A chiller tank at -15 °C hangs by a flat rim in 28 °C air. This piece insulates the rim from below.

Datum: tank centre, rim underside; mm.
- Tank wall 232 × 180, corner radius 26. Rim 266 × 214. The wall runs into the rim's underside with a 4 mm radius.
- 12 mm posts at (±121, ±96).
- M4 nuts, 8.1 across corners, at (±42.2, ±100.5) and (±126.5, 0); screw tips reach 7.5 down.
- A lagged pipe, 24 across, passes upright at (145, -58).
- A foam strip round the rim's edge rests on this piece and needs a ledge of 3 or more.
- The wall insulation ends against its underside.
- Case sides at y = ±111.5; flanges narrow this to ±108.4 beyond x = 138 and ±109.8 before x = -136.
- No water uptake. 2,000 yearly.

Closed-cell foam keeps condensate out of the insulation, and a flat frame can be cut in one stroke of a steel-rule die. At 10 mm it is thicker than the 7.5 mm that the screw tips reach, so they end inside it.

The outline is 286 × 222 mm. That gives the edge strip a ledge of 10 mm at the ends and 4 mm at the sides, where the case leaves only 0.5 mm more. Corners of 17 mm radius carry the frame past the folded flanges with about 2 mm to spare.

The opening is 1 mm larger than the tank all round. The radius under the rim presses into the foam's upper inner edge by up to 1.4 mm, and the soft foam gives way. Post holes are 12 mm, a close fit against air leaks; nut holes are 8.5 mm. The narrowest web, between a nut hole and the opening, is 5.25 mm. The lagged pipe passes through a 25 mm round bite in the rear edge.

CAD program (build123d, mm):

```python
"""Rim foam. Origin: tank centre, underside of the frame; the rim's underside lies at z = 10."""

from build123d import *

SIDES = (-1, 1)
CUT = Mode.SUBTRACT
TANK_X = 195
TANK_SIZE = (232, 180)
TANK_R = 26
RIM_SIZE = (266, 214)
FOAM = 10
LAG_SIZE = (RIM_SIZE[0] + 2 * FOAM, 222)
RIM_X, RIM_Y = RIM_SIZE[0] / 2 - 6.5, RIM_SIZE[1] / 2 - 6.5
POSTS = [(a * 121, b * 96) for a in SIDES for b in SIDES]
POST_D = 12
RIM_BOLTS = [(a * RIM_X / 3, b * RIM_Y) for a in SIDES for b in SIDES] + [(a * RIM_X, 0) for a in SIDES]
STUB_Y = -58
DROP_X = 340
LAGGED_D = 24


def on_tank(*points):
    """Places in the case, measured from the tank's middle."""
    return [(x - TANK_X, y) for x, y in points]


def holes(d, *points):
    """Round holes in the open sketch."""
    with Locations(*points):
        Circle(d / 2, mode=CUT)


def lagging():
    """The frame's outline, with the bite for the lagged pipe."""
    with BuildSketch() as outline:
        RectangleRounded(*LAG_SIZE, 17)
        holes(LAGGED_D + 1, *on_tank((DROP_X, STUB_Y)))
    return outline.sketch


with BuildPart() as frame:
    with BuildSketch():
        add(lagging())
        RectangleRounded(TANK_SIZE[0] + 2, TANK_SIZE[1] + 2, TANK_R + 1, mode=CUT)
        holes(POST_D, *POSTS)
        holes(8.5, *RIM_BOLTS)
    extrude(amount=FOAM)

result = frame.part
```
